Air and vacuum tubes run under the two handle arms of a vacuum lifter and need holding at three places on each arm, 145 mm apart. One design must serve both arms.

The datum is the lowest point of the arm, a steel tube 25 mm across with an M5 thread there, open downward. The lifter's tubes are polyurethane, 10 mm outside, and run parallel to the arm. Their centres lie 15 mm below the datum and 19, 34 and 49 mm to one side. Up to three are fitted.

On the right arm a 25 mm rod slides past on that same side. Its axis is level with the arm's and 31 mm from it, and nothing may touch it.

Tubes are pushed in from below by hand and must come out again for repair. It is wet and gritty there. We need 1,800 a year.

The clip has to hold three soft tubes beside an arm, on one screw, and stay clear of a sliding rod. A flat comb does this. It is laser-cut from 9.5 mm acetal plate, which springs and doesn't rust, and 1,800 a year need no mould. Only the 5.5 mm screw hole is drilled afterwards, through the plate's edge, as it runs in the plane of the plate.

- **Seats:** 9.8 mm, so they grip the 10 mm tube. Mouths of 8.5 mm let it snap in and then keep it. They open downward, where the fitter's hand is.
- **Saddle:** shaped to the arm's curve and 3 mm deep on the tubes' side, so the clip can't turn on its single screw. The foot below the arm is 5 mm thick.
- **Back:** it lies 4 mm below the arm's underside, which is also 4 mm below the rod.
- **First prong:** only 2.6 mm thick at its seat. Its outer wall stands 11.5 mm from the screw's axis, to leave room for the driver.

The model, in FreeCAD:

```python
"""Tube clip."""

import math

import FreeCAD as App
import Part
from FreeCAD import Vector

PLATE_10 = 9.53
CLEAR = {3: 3.2, 4: 4.5, 5: 5.5, 6: 6.6, 8: 9, 12: 13}
HANDLE_D = 25
TUBE_D = 10
TUBE_LANES = (19, 34, 49)
TUBE_DROP = 15
TUBE_SEAT, TUBE_MOUTH, TUBE_PRONG = TUBE_D - 0.2, 8.5, 5
TUBE_CLIP_W, TUBE_CLIP_FOOT, TUBE_CLIP_SADDLE, TUBE_CLIP_BACK, TUBE_CLIP_END, TUBE_CLIP_R = 16, 5, 3, 4, 60, 1.5  # its back stays 4 under the guide rod
TUBE_CLIP_WALL, TUBE_CLIP_SHOULDER = 11.5, (20, 14)  # the wall leaves room for the screwdriver


def at(x, z):
    """A point of the outline, on the front face of the plate."""
    return Vector(x, -PLATE_10 / 2, z)


def lines(*points):
    return [Part.LineSegment(a, b).toShape() for a, b in zip(points, points[1:])]


def tube_seats(lanes, start, low):
    """Seats that tubes 10 snap into, open below, with the prongs' ends between them from start on."""
    edges = []
    m = TUBE_MOUTH / 2
    lip = -TUBE_DROP - math.sqrt((TUBE_SEAT / 2) ** 2 - m ** 2)
    for x in lanes:
        edges += lines(start, at(x - m, low), at(x - m, lip))
        edges.append(Part.Arc(at(x - m, lip), at(x, -TUBE_DROP + TUBE_SEAT / 2), at(x + m, lip)).toShape())
        start = at(x + m, low)
        edges += lines(at(x + m, lip), start)
    return edges, start


half, low = TUBE_CLIP_W / 2, -TUBE_DROP - TUBE_PRONG
r = HANDLE_D / 2
saddle_left = at(-half, r - math.sqrt(r ** 2 - half ** 2))
saddle_right = at(math.sqrt(r ** 2 - (r - TUBE_CLIP_SADDLE) ** 2), TUBE_CLIP_SADDLE)

outline = lines(saddle_left, at(-half, -TUBE_CLIP_FOOT), at(TUBE_CLIP_WALL, -TUBE_CLIP_FOOT), at(TUBE_CLIP_WALL, low))
seats, last = tube_seats(TUBE_LANES, at(TUBE_CLIP_WALL, low), low)
outline += seats
outline += lines(last, at(TUBE_CLIP_END, low), at(TUBE_CLIP_END, -TUBE_CLIP_BACK),
                 at(TUBE_CLIP_SHOULDER[0], -TUBE_CLIP_BACK), at(TUBE_CLIP_SHOULDER[1], TUBE_CLIP_SADDLE), saddle_right)
outline.append(Part.Arc(saddle_right, at(0, 0), saddle_left).toShape())

p = Part.Face(Part.Wire(outline)).extrude(Vector(0, PLATE_10, 0))
# the edges across the plate are the outline's corners
p = p.makeFillet(TUBE_CLIP_R, [e for e in p.Edges if abs(e.CenterOfMass.y) < 0.01])
p = p.cut(Part.makeCylinder(CLEAR[5] / 2, TUBE_CLIP_FOOT + TUBE_CLIP_SADDLE, Vector(0, 0, -TUBE_CLIP_FOOT)))

result = p
Part.show(result)
```
